Four arms of a racing quadcopter are clamped between a deck and this plate, the lowest in the aircraft, which lands on the screw heads beneath it.

From the plate's centre, x right and y forward, the arms' M3 screws pass at (±16.25, ±27.5) and (±6.46, ±22.49), with their heads below. The arms are 5 mm thick and 12.2 mm wide, and the deck above them is 2.5 mm thick. The circuit boards hang on four other screws at (±15.25, ±15.25). Their 5.7 mm heads bear on the deck, and must be reachable with this plate in place.

A motor at (±91.5, ±66) may take a vertical knock of 100 N. Keep it light. We build 2,000 a year, for outdoor use.

This plate is the lower skin of a sandwich, so it works mainly in tension and compression. A 100 N knock gives 100 x 91.5 = 9,150 N mm at the centre line. The skins' mid-planes are 7.25 mm apart, so each carries about 1,260 N. Across the centre hole, 35 x 2 mm of metal remains, which gives 18 MPa on average while the joint is clamped tight. If it slips, the plate must bend by itself, and that is why I choose 7075-T6.

It is routed from 2 mm sheet, 42 x 66 mm, tumbled and anodised. The ends are drawn in between the arms, and a 22 mm hole lightens the middle. Four 6.5 mm holes let the board screws' heads through, so boards and arms come off independently. The eight arm screws have 3.2 mm holes.

The model, in FreeCAD:

```python
"""Bottom plate."""

import math
import FreeCAD as App
import Part
from FreeCAD import Vector

MOTOR_X, MOTOR_Y = 91.5, 66
CORNERS = [(-1, 1), (1, 1), (1, -1), (-1, -1)]  # front left, front right, rear right, rear left
POST_X, POST_Y = 16.25, 27.5  # the arms' outer screws
ARM_ANGLE = math.degrees(math.atan2(MOTOR_Y - POST_Y, MOTOR_X - POST_X))
ROOT_PITCH = 11  # between an arm's two screws
STACK_PITCH = 30.5  # standard flight stack pattern
M3_CLEAR = 3.2
BOTTOM_T = 2
BOTTOM_OUTLINE = [(0, 28.5, 0), (5, 28.5, 6), (13, 33, 5), (21, 33, 4), (21, -33, 4), (13, -33, 5), (5, -28.5, 6), (0, -28.5, 0)]
CENTRE_HOLE = 22
STACK_ACCESS = 6.5  # for the stack screws' heads


def four(x, y):
    return [(a * x, b * y) for a, b in CORNERS]


def polar(radius, angle):
    return radius * math.cos(math.radians(angle)), radius * math.sin(math.radians(angle))


ARM_POSTS = four(POST_X, POST_Y)
ROOT_SCREWS = four(POST_X - polar(ROOT_PITCH, ARM_ANGLE)[0], POST_Y - polar(ROOT_PITCH, ARM_ANGLE)[1])
STACK_SCREWS = four(STACK_PITCH / 2, STACK_PITCH / 2)


def whole(half):
    """A right half, from the centre line to the centre line, with its mirror image."""
    right = [p for p in half if p[0] or p[2]]
    return right + [(-x, y, r) for x, y, r in reversed(right) if x]


def rounded(corners):
    """A polygon of (x, y, corner radius)."""
    points = [Vector(x, y, 0) for x, y, _ in corners]
    arcs = []
    for i, (x, y, radius) in enumerate(corners):
        corner = points[i]
        back = (points[i - 1] - corner).normalize()
        ahead = (points[(i + 1) % len(points)] - corner).normalize()
        inward = (back + ahead).normalize()
        half_angle = back.getAngle(ahead) / 2
        setback = radius / math.tan(half_angle)
        arcs.append((
            corner + back * setback,
            corner + inward * (radius / math.sin(half_angle) - radius),
            corner + ahead * setback,
        ))
    edges = []
    for arc, following in zip(arcs, arcs[1:] + arcs[:1]):
        edges.append(Part.Arc(*arc).toShape())
        edges.append(Part.LineSegment(arc[2], following[0]).toShape())
    return Part.Face(Part.Wire(edges))


def hole(x, y, diameter):
    return Part.makeCylinder(diameter / 2, BOTTOM_T + 2, Vector(x, y, -1))


plate = rounded(whole(BOTTOM_OUTLINE)).extrude(Vector(0, 0, BOTTOM_T))
holes = [hole(0, 0, CENTRE_HOLE)]
holes += [hole(x, y, STACK_ACCESS) for x, y in STACK_SCREWS]
holes += [hole(x, y, M3_CLEAR) for x, y in ARM_POSTS + ROOT_SCREWS]

result = plate.cut(holes)
Part.show(result)
```
